Please design the frame that holds a robot vacuum's brush roller and floats with it. Origin: the roller's axis at the body's middle; x left, y rearward, z up.

- Roller: 40 mm across, x -84.6 to 75.4. Its right end runs in a 14 mm square bearing cap, put in from below.
- Drive, left of the roller: a bush 8 mm across and 8 long on the axis, a belt pulley of 11.5 mm radius, and a pinned gear 28.3 mm away. The motor (27.7 mm across, M2.5 threads 16 mm apart) lies 41.3 mm away, inboard. The line of centres leans 12 degrees forward from upright.
- Pivots: 4.6 mm bearings at y -46, z 4, x ±73.8 to ±80. Swing 5.8 degrees up, 1.6 down.
- Air outlet: 70 x 15 mm, centred at z 14, ending at y 25.5.
- A clip-on guard closes the underside at z -13.
- Below the axis, the room is x ±98.8, y -25 to 27.5; within x ±50 it widens to y -28.5 to 29, for the guard's latches.

Peak torque 0.16 N m; 50,000 a year.

Roller, belt and motor must keep their distances while the frame floats, so I put all their seats into one ABS moulding. Slides form the gear case, the motor seat and the air outlet.

A tunnel of 21.5 mm radius leaves 1.5 mm round the roller, so air enters mainly from the floor. The gear case stands on its left end, 15.6 mm deep. At peak torque the belt pulls 0.16 / 0.0115 = 14 N, which the bush's boss takes close to the pulley.

The motor lies over the tunnel, which keeps the frame within its narrow opening. Two arms reach forward and end in 4.4 mm pegs for the pivots. With 46 mm to the roller, 5.8 degrees lifts it by 4.7 mm. A slot at the right end takes the square cap from below, and four lugs catch the guard.

CAD program (FreeCAD, mm):

```python
"""Roller housing. The origin here lies on the floor, 7 mm behind the roller's axis and 20 mm below it; the axes point as in the brief."""

import math
import FreeCAD as App
import Part
from FreeCAD import Vector

WALL = 2
DRAFT = 0.6
SIDES = (1, -1)  # left, right
SMALL_PILOT = 1.75
BUSH_D = 8
PRESS = 0.08
PIN_PRESS = 0.03
BUSH_SEAT = BUSH_D - PRESS
FLANGE_Z = 22
FLANGE_TOP = FLANGE_Z + WALL
PIVOT_Z = FLANGE_TOP
PINION = 12
FINE = 0.5
MOTOR_BOSS, MOTOR_THREAD, MOTOR_HOLE_Y = 10, 2.5, 8
BAR_R = 2.2
ROLLER_Y = -7
ROLLER_R = 20
FRAME_PIVOT_Y = -53
FRAME_ARM_X = 71.5
MOUTH_Z, TUNNEL_R, TUNNEL_X = 7, 21.5, (-91, 77.2)
GEAR_CASE_X, GEAR_CASE_LEAN, GEAR_CASE_DEPTH = 77, 12, 15.6
BELT_U = 7.4
BELT_SPAN = 28.28
ROLLER_GEAR_TEETH = 40
PULLEY_PIN_U = 0.6
ROLLER_MOTOR_AT = BELT_SPAN + FINE * (PINION + ROLLER_GEAR_TEETH) / 2
ROLLER_COVER_SCREWS = [(20.5, 11.7), (20.5, -11.7), (52.4, 0)]
CAP_W = 14
THROAT, THROAT_Z, THROAT_Y = (70, 15), 34, 18.5
LATCH_X = 44
LATCH_W = 8

CENTRE = [(0, 0)]
FLOOR = App.Placement()
FRONT = App.Placement(Vector(0, 0, 0), App.Rotation(Vector(1, 0, 0), 90))  # sketch x, z; builds toward the nose
LEAN_SIN = math.sin(math.radians(GEAR_CASE_LEAN))
LEAN_COS = math.cos(math.radians(GEAR_CASE_LEAN))
GEAR_CASE = App.Placement(
    Vector(GEAR_CASE_X, ROLLER_Y, ROLLER_R),
    App.Rotation(Vector(0, -LEAN_SIN, LEAN_COS), Vector(0, -LEAN_COS, -LEAN_SIN), Vector(1, 0, 0), "ZXY"),
)


def hull(*circles, grow=0):
    """The outline of a band stretched round circles (x, y, r), given anticlockwise."""
    pairs = zip(circles, circles[1:] + circles[:1])
    normals = [
        math.atan2(b[1] - a[1], b[0] - a[0]) - math.acos((a[2] - b[2]) / math.hypot(b[0] - a[0], b[1] - a[1]))
        for a, b in pairs
    ]

    def on(c, t):
        return Vector(c[0] + (c[2] + grow) * math.cos(t), c[1] + (c[2] + grow) * math.sin(t), 0)

    edges = []
    for k, circle in enumerate(circles):
        start, end = normals[k - 1], normals[k]
        round_end = Part.Circle(Vector(circle[0], circle[1], 0), Vector(0, 0, 1), circle[2] + grow)
        edges.append(Part.Arc(round_end, start, start + (end - start) % math.tau).toShape())
        edges.append(Part.LineSegment(on(circle, end), on(circles[(k + 1) % len(circles)], end)).toShape())
    return Part.Wire(edges)


def rect(x0, x1, y0, y1, r=1.5):
    """A rectangular plan: a function that draws its outline, grown by the given amount."""

    def plan(grow=0):
        if r:
            return hull((x0 + r, y0 + r, r), (x1 - r, y0 + r, r), (x1 - r, y1 - r, r), (x0 + r, y1 - r, r), grow=grow)
        a, b, c, d = x0 - grow, x1 + grow, y0 - grow, y1 + grow
        return Part.makePolygon([Vector(a, c, 0), Vector(b, c, 0), Vector(b, d, 0), Vector(a, d, 0), Vector(a, c, 0)])

    return plan


def panel(x, y, w, h, r=1.5):
    return rect(x - w / 2, x + w / 2, y - h / 2, y + h / 2, r)


def drafted(plan, z0, z1, draft=DRAFT, on=FLOOR):
    """The outline as it is at z0, narrowing toward z1."""
    wide = plan(0)
    narrow = plan(-abs(z1 - z0) * math.tan(math.radians(draft)))
    wide.translate(Vector(0, 0, z0))
    narrow.translate(Vector(0, 0, z1))
    return Part.makeLoft([wide, narrow], True, True).transformed(on.toMatrix())


def pins(spots, r, z0, z1, draft=DRAFT):
    """Round features of the gear case, of radius r at z0, narrowing toward z1."""
    high = abs(z1 - z0)
    way = Vector(0, 0, z1 - z0)
    narrow = r - high * math.tan(math.radians(draft))
    shapes = []
    for x, y in spots:
        base = Vector(x, y, z0)
        pin = Part.makeCone(r, narrow, high, base, way) if draft else Part.makeCylinder(r, high, base, way)
        shapes.append(pin.transformed(GEAR_CASE.toMatrix()))
    return shapes


def bore(spots, d, z0, z1):
    return pins(spots, d / 2, z0, z1, 0)


def across(points, y0, y1):
    """A prism with the outline (x, z), from y0 to y1."""
    profile = Part.makePolygon([Vector(x, y0, z) for x, z in points + points[:1]])
    return Part.Face(profile).extrude(Vector(0, y1 - y0, 0))


def motor_holes(at):
    holes = bore([(at, 0)], MOTOR_BOSS + 0.1, WALL, -1)
    return holes + bore([(at, s * MOTOR_HOLE_Y) for s in SIDES], MOTOR_THREAD + 0.3, WALL, -1)


def roller_case_plan(grow=0):
    return hull((0, 0, 15.2), (ROLLER_MOTOR_AT, 0, 14.3), grow=grow)


def behind_gear_case():
    """What lies behind the drafted back of the roller's gear case."""
    return across([(-120, -20), (GEAR_CASE_X - 1.1, -20), (GEAR_CASE_X + 0.1, 95), (-120, 95)], 60, -90)


def roller_motor_seat():
    return pins([(ROLLER_MOTOR_AT, 0)], 14.6, 0, -220, 0)[0]


def throat_core():
    passage = drafted(panel(0, THROAT_Z, *THROAT, 3), -THROAT_Y, -ROLLER_Y - 2, 1, FRONT)
    return passage.fuse(Part.makeBox(78, 70 - THROAT_Y, 46 - PIVOT_Z, Vector(-39, THROAT_Y, PIVOT_Z)))


def arch(half_mouth, half, spring_z, top, x0, x1):
    a = Vector(x0, ROLLER_Y - half, spring_z)
    b = Vector(x0, ROLLER_Y - half_mouth, MOUTH_Z)
    c = Vector(x0, ROLLER_Y + half_mouth, MOUTH_Z)
    d = Vector(x0, ROLLER_Y + half, spring_z)
    edges = [Part.LineSegment(p, q).toShape() for p, q in ((a, b), (b, c), (c, d))]
    edges.append(Part.Arc(d, Vector(x0, ROLLER_Y, top), a).toShape())
    return Part.Face(Part.Wire(edges)).extrude(Vector(x1 - x0, 0, 0))


def make_roller_housing():
    far, outer = TUNNEL_X[0] - 2.3, TUNNEL_R + 2.5

    tunnel = arch(TUNNEL_R + 0.1, TUNNEL_R - 0.1, ROLLER_R + 2, ROLLER_R + TUNNEL_R, -100, 100)
    tunnel = tunnel.common(drafted(rect(*TUNNEL_X, -60, 60), MOUTH_Z, 50))
    tunnel = tunnel.fuse(Part.makeBox(TUNNEL_X[1], 2 * TUNNEL_R, MOUTH_Z, Vector(0, ROLLER_Y - TUNNEL_R, 0)))

    housing = drafted(roller_case_plan, -1.5, GEAR_CASE_DEPTH, on=GEAR_CASE)
    housing = housing.cut(behind_gear_case())
    shell = arch(outer - 0.25, outer, PIVOT_Z, ROLLER_R + TUNNEL_R + 2.2, far, GEAR_CASE_X + WALL)
    shell = shell.cut(across([(far - 1, 0), (far + 0.3, 0), (far, PIVOT_Z), (far + 0.3, 48), (far - 1, 48)], 40, -40))
    housing = housing.fuse(shell)
    throat = rect(-THROAT[0] / 2 - 2.3, THROAT[0] / 2 + 2.3, ROLLER_Y, THROAT_Y + 1, 0)
    housing = housing.fuse(drafted(throat, PIVOT_Z, THROAT_Z + THROAT[1] / 2 + 2.5)).removeSplitter()

    for s in SIDES:  # pivot arms and the guard's catches
        arm = panel(s * FRAME_ARM_X, (FRAME_PIVOT_Y + ROLLER_Y - 24) / 2, 4, ROLLER_Y - FRAME_PIVOT_Y - 16)
        pivot = Part.makeCylinder(BAR_R, 79.7 - FRAME_ARM_X, Vector(s * FRAME_ARM_X, FRAME_PIVOT_Y, PIVOT_Z), Vector(s, 0, 0))
        latch = panel(s * LATCH_X, ROLLER_Y, LATCH_W, 2 * outer + 1.6, 0)
        housing = housing.fuse([
            drafted(arm, PIVOT_Z, PIVOT_Z + 4),
            drafted(arm, PIVOT_Z, PIVOT_Z - 4),
            pivot,
            drafted(latch, PIVOT_Z, 12, 1),
        ]).removeSplitter()

    for core in (tunnel, roller_motor_seat(), throat_core()):
        housing = housing.cut(core)
    cap = rect(far - 2, far + 5, ROLLER_Y - CAP_W / 2 - 0.25, ROLLER_Y + CAP_W / 2 + 0.25, 0)
    housing = housing.cut(drafted(cap, MOUTH_Z, ROLLER_R + CAP_W / 2 + 0.05))
    housing = housing.cut(drafted(lambda grow: roller_case_plan(grow - 1.9), GEAR_CASE_DEPTH, WALL, on=GEAR_CASE))

    bosses = pins(ROLLER_COVER_SCREWS, 2.7, WALL, GEAR_CASE_DEPTH)
    bosses += pins(CENTRE, BUSH_D / 2 + WALL, WALL, BELT_U - 0.8)
    bosses += pins([(BELT_SPAN, 0)], 2.4, WALL, 2.6)
    housing = housing.fuse(bosses).removeSplitter()

    holes = bore(CENTRE, BUSH_SEAT, BELT_U, -1)
    holes += bore([(BELT_SPAN, 0)], 2 - PIN_PRESS, 3, PULLEY_PIN_U)
    holes += motor_holes(ROLLER_MOTOR_AT)
    holes += bore(ROLLER_COVER_SCREWS, SMALL_PILOT, GEAR_CASE_DEPTH, GEAR_CASE_DEPTH - 8)
    for hole in holes:
        housing = housing.cut(hole)
    return housing.removeSplitter()


result = make_roller_housing()
Part.show(result)
```
